We need the visible left upper arm of a life-size waitress figure, smooth and glossy white. A steel core inside carries all loads; the arm only has to keep its shape and survive knocks from chairs.

Datum: centre of the flat shoulder joint, facing outward. A steel plate, 74 mm high and 20 mm wide with round ends, passes through the joint from 3 mm inside to 5 mm outside. From there a 20 mm square block, 74 mm high, reaches to 25 mm out. A 20 mm tube goes down from it, 15 mm out, then turns forward in a bend of 40 mm radius, rising 27°; the centre lines of its two legs would meet 274 mm below. The elbow's centre is 5 mm out and 282 mm below. There the forearm begins, round, 74 mm across, rising 27° and toeing in 6°. A cable with a 10 mm plug enters the shoulder 21.5 mm behind the datum. The arm goes on over the finished core from above; only then is the plate put through the joint from the torso's side and bolted to the block. 120 a year.

A hollow, rounded limb without load, 120 times a year, suits rotomoulding: simple tools, no core, and tough PA6 that takes a knock. The wall is 3.5 mm. It is moulded closed, with a ball of 37 mm radius at the elbow, then routed open, filled and painted.

The elbow is cut on the plane that halves the angle between upper arm and forearm. Both have the same radius there, so their edges meet.

The shoulder is a flat with a slot of 74.3 x 20.3 mm, which leaves a glue line of about 0.15 mm round the steel plate. Beside it a 12 mm hole passes the cable's plug. The wall's inside lies 3.5 mm out and the steel block begins at 5 mm, so 1.5 mm remains for the scatter of the moulding. Outward the arm swells to 57 mm from the joint, well clear of the block.

CAD program (FreeCAD, mm):

```python
"""Left upper arm, in the figure's place: z = 0 on the floor, x to her left, -y forward. The brief's datum is at (142, -15, 1148), with outward along +x."""

import math
import FreeCAD as App
import Part
from FreeCAD import Vector

ARM_WALL = 3.5
BOND = 0.2
SHOULDER_X, SHOULDER_Y, SHOULDER_Z = 142, -15, 1148
ELBOW, ELBOW_R = (147, SHOULDER_Y, 866), 37
FOREARM_RISE = 27
FOREARM_TOE = 6
UPPER_ARM = [(934, 110, 184, 37), (990, 120, 192, 36), (1050, 128, 197, 35), (1100, 125, 199, 36), (1140, 116, 199, 38), (1166, 110, 196, 37), (1184, 112, 184, 31), (1194, 120, 167, 21), (1198, 130, 150, 9)]
BAR = 20
ARM_WAY = 12
ARM_WAY_Y = 21.5
END_PLATE = (74, 8)


def sin(degrees):
    return math.sin(math.radians(degrees))


def cos(degrees):
    return math.cos(math.radians(degrees))


def eased(rows, count):
    """Rows at even steps, on curves that pass through the given ones and never overshoot them."""
    steps = [math.dist(a, b) for a, b in zip(rows, rows[1:])]
    rates = [[(v - u) / h for u, v in zip(a, b)] for a, b, h in zip(rows, rows[1:], steps)]
    slopes = [rates[0], *([2 * p * q / (p + q) if p * q > 0 else 0 for p, q in zip(a, b)] for a, b in zip(rates, rates[1:])), rates[-1]]
    out = []
    for i in range(count):
        s, k = i * sum(steps) / (count - 1), 0
        while k < len(steps) - 1 and s > steps[k]:
            s, k = s - steps[k], k + 1
        t, h = s / steps[k], steps[k]
        out.append([(1 + 2 * t) * (1 - t) ** 2 * a + t * (1 - t) ** 2 * h * p + t * t * (3 - 2 * t) * b + t * t * (t - 1) * h * q for a, b, p, q in zip(rows[k], rows[k + 1], slopes[k], slopes[k + 1])])
    return out


def ring(x, y, z, half, deep, count=32):
    """Points round a level elliptical section."""
    return [Vector(x - half * sin(360 * k / count), y + deep * cos(360 * k / count), z) for k in range(count)]


def skin(rings, wall=0, past=(0, 0)):
    """The solid through level rings of points, or the room one wall inside it. past: how far each flat end moves out."""
    wires, last = [], len(rings) - 1
    for k, points in enumerate(rings):
        count, moved = len(points), []
        for j, point in enumerate(points):
            around = points[(j + 1) % count] - points[j - 1]
            along = rings[min(k + 1, last)][j] - rings[max(k - 1, 0)][j]
            moved.append(point - around.cross(along).normalize() * wall)
        if k in (0, last):
            shift = past[1] if k else -past[0]
            moved = [Vector(q.x, q.y, points[0].z + shift) for q in moved]
        curve = Part.BSplineCurve()
        curve.interpolate(Points=moved, PeriodicFlag=True, Parameters=[float(j) for j in range(count + 1)])
        wires.append(Part.Wire([curve.toShape()]))
    return Part.makeLoft(wires, True, False, False, 8)


def mitre():
    """The direction square to the elbow's seam, looking at the forearm."""
    forearm = Vector(-sin(FOREARM_TOE) * cos(FOREARM_RISE), -cos(FOREARM_TOE) * cos(FOREARM_RISE), sin(FOREARM_RISE))
    return (forearm - Vector(0, 0, 1)).normalize()


def upper_arm(wall=0):
    """The left upper arm as moulded: a ball at the elbow, a flat at the shoulder."""
    x, y, z = ELBOW
    ball = [(z - ELBOW_R * cos(a), x - ELBOW_R * sin(a), x + ELBOW_R * sin(a), ELBOW_R * sin(a)) for a in range(15, 91, 15)]
    rings = [ring((inner + outer) / 2, y, h, (outer - inner) / 2, deep, count=24) for h, inner, outer, deep in eased(ball + UPPER_ARM, 46)]
    body = skin(rings, wall, (-wall, -wall))
    flat = SHOULDER_X + wall
    corners = [(flat - 40, SHOULDER_Z - 220), (flat, SHOULDER_Z - 48), (flat, SHOULDER_Z + 70), (flat - 60, SHOULDER_Z + 70)]
    profile = Part.makePolygon([Vector(px, -60, pz) for px, pz in corners + corners[:1]])
    return body.cut(Part.Face(profile).extrude(Vector(0, 120, 0)))


def shoulder_hole(start, length):
    """An upright slot for the end plate, along +x from start."""
    r = (BAR + 1.5 * BOND) / 2
    h = (END_PLATE[0] + 1.5 * BOND) / 2 - r

    def at(y, z):
        return Vector(start, SHOULDER_Y + y, SHOULDER_Z + z)

    outline = Part.Wire([
        Part.LineSegment(at(r, -h), at(r, h)).toShape(),
        Part.Arc(at(r, h), at(0, h + r), at(-r, h)).toShape(),
        Part.LineSegment(at(-r, h), at(-r, -h)).toShape(),
        Part.Arc(at(-r, -h), at(0, -h - r), at(r, -h)).toShape(),
    ])
    return Part.Face(outline).extrude(Vector(length, 0, 0))


def make_left_upper_arm():
    arm = upper_arm().cut(upper_arm(ARM_WALL))
    arm = arm.cut(Part.makeCylinder(200, 200, Vector(*ELBOW), mitre()))
    depth = ARM_WALL + 1
    start = SHOULDER_X - depth
    arm = arm.cut(shoulder_hole(start, 2 * depth))
    way = Part.makeCylinder(ARM_WAY / 2, 2 * depth, Vector(start, SHOULDER_Y + ARM_WAY_Y, SHOULDER_Z), Vector(1, 0, 0))
    return arm.cut(way)


result = make_left_upper_arm()
Part.show(result)
```
